At the root of a drone's folding arm, two cross pieces join the arm's side plates, one as the pivot and one as the lock. The plates are 1.5 mm thick and 35 mm apart, with D-shaped holes 5.1 mm across whose flat lies 2.15 mm from the axis, both flats facing the same way. From each end an M3 screw passes through a 2.5 mm hub plate and must squeeze that plate and the arm's side together, with about 830 N at the lock. It reaches about 5 mm into the cross piece. The builder works the screws with one key, so the piece must not turn, and it must not touch the hub plates. The need is 3,600 a year, for outdoor use.

Squeezing the plates calls for a shoulder behind the arm's side, and working with one key calls for a shape that can't spin. The piece is therefore a 6 mm bar with a 5 mm spigot at each end, and a flat on each spigot 2.1 mm from the axis.

The shoulders are 35 mm apart. The spigots are 1.2 mm long in 1.5 mm plates, so they end inside the outer faces and the screw clamps laminate, not metal.

It is turned from aluminium 6061-T6 and tapped M3, 7 mm deep, from both ends. Both flats are then milled in one set-up, which keeps them in line with each other. The wall between flat and thread is 0.6 mm.

The shoulder is only 0.5 mm wide. At 830 N it presses on the laminate with about 100 MPa, which is high; whether it sinks in over time has to be tested. Anodising finishes the piece.

The model, in CadQuery:

```python
"""Lock standoff."""

import math
import cadquery as cq

SCREW_D = 3
END_CHAMFER = 0.2
THREAD_DEPTH, CORE_D, CORE_DEPTH, DRILL_POINT, MOUTH = 7, 2.5, 8.5, 140, 0.2
CHANNEL = 35  # between the arm's side plates
LOCK_D = 6  # 1 more than the spigots, for the shoulders
SPIGOT_D = 5
SPIGOT = 1.2
SPIGOT_FLAT = 2.1
LOCK_LENGTH = CHANNEL + 2 * SPIGOT
length = LOCK_LENGTH
diameter = LOCK_D
spigot = SPIGOT

tip = CORE_D / 2 / math.tan(math.radians(DRILL_POINT / 2))

# flatted rod whose ends are the spigots
spigots = (
    cq.Workplane("XY")
    .circle(SPIGOT_D / 2)
    .extrude(length)
    .faces("<Z or >Z")
    .edges()
    .chamfer(END_CHAMFER)
    .cut(
        cq.Workplane("XY", origin=(0, SPIGOT_FLAT, 0))
        .box(diameter, diameter, length, centered=(True, False, False))
    )
)
barrel = (
    cq.Workplane("XY", origin=(0, 0, spigot))
    .circle(diameter / 2)
    .extrude(length - 2 * spigot)
)

# tapped hole, the same from both ends
hole = (
    cq.Workplane("XZ")
    .polyline([
        (0, 0), (SCREW_D / 2 + MOUTH, 0), (SCREW_D / 2, MOUTH), (SCREW_D / 2, THREAD_DEPTH),
        (CORE_D / 2, THREAD_DEPTH), (CORE_D / 2, CORE_DEPTH), (0, CORE_DEPTH + tip),
    ])
    .close()
    .revolve(360, (0, 0, 0), (0, 1, 0))
)

result = (
    barrel.union(spigots)
    .cut(hole)
    .cut(hole.mirror("XY", (0, 0, length / 2)))
)
```
